- Closes the underside of a conveyor's nose, and carries a terminal strip.
- Datum: the nose's centre line, and the back of its front plate.
- The part lies on two bottom flanges. They reach in to 432 mm from the centre line, and the bends behind them start at 472 mm. It is fixed there for good.
- Terminal strip, 185 g: two M4 screws from above, 286 mm apart, 177 mm behind the datum.
- A removable 1.5 mm panel continues the floor to the rear. It is held from below by three M4 screws, on the centre line and 330 mm either side, 277 mm behind the datum.
- No loose nuts: only one side can be reached.
- 150 a year.

This is a cover with five threads in it, so a flat sheet will do. It is 2 mm DC01, 930 x 280 mm, laser-cut with no folds.

At 930 mm wide it rests 33 mm on each flange, enough for a weld, and stays 7 mm clear of the bends. It starts 17 mm behind the front plate and ends 20 mm past the panel's screws, so the panel laps under its edge.

A 2 mm sheet is too thin for a useful M4 thread. The five holes are therefore cut to 5.4 mm for self-clinching nuts. Those for the terminal strip are pressed in from below and those for the panel from above, so each screw pulls its nut into the sheet. The holes are masked when the nose is painted.

CAD program (FreeCAD, mm):

```python
"""Nose floor. The origin is the middle of its underside, 157 mm behind the back of the front plate; +Y points to the rear."""

import FreeCAD as App
import Part
from FreeCAD import Vector

BASE, BOOM_1, BOOM_2, BOOM_3 = range(4)
FRONT = (3, -77, -157, -247)
THIN = 2  # covers and guards
TIE_Y = (480, 1290, 2100, 2630, 3440, 4250, 4900)  # ties across the conveyor's frame
BULKHEAD = 12
FLOOR_LAP = 20
FLOOR_SCREW_X = (-330, 0, 330)
FLOOR_ROW = FLOOR_LAP + 1
NOSE_FLOOR, NOSE_FLOOR_Y, STRIP_Y, STRIP_WAYS, STRIP_PITCH = (930, 280), -90, -70, 24, 11
STRIP_SCREWS = (STRIP_WAYS + 2) * STRIP_PITCH
CLINCH = 5.4  # hole for an M4 self-clinching nut


def floor_panel_rows(k, front):
    """The first and the last row of screws of a removable floor panel, along the conveyor. The nose floor takes the first row of boom 3's front panel."""
    first = NOSE_FLOOR_Y + NOSE_FLOOR[1] / 2 - FLOOR_LAP if k == BOOM_3 else FRONT[k] + BULKHEAD / 2
    return (first, TIE_Y[0] - FLOOR_ROW) if front else (TIE_Y[2] + FLOOR_ROW, TIE_Y[3] - FLOOR_ROW)


width, length = NOSE_FLOOR
part = Part.makeBox(width, length, THIN, Vector(-width / 2, -length / 2, 0))

points = [(x, STRIP_Y - NOSE_FLOOR_Y) for x in (-STRIP_SCREWS / 2, STRIP_SCREWS / 2)]
points += [(x, floor_panel_rows(BOOM_3, True)[0] - NOSE_FLOOR_Y) for x in FLOOR_SCREW_X]
holes = [Part.makeCylinder(CLINCH / 2, THIN + 2, Vector(x, y, -1)) for x, y in points]

result = part.cut(holes)
Part.show(result)
```
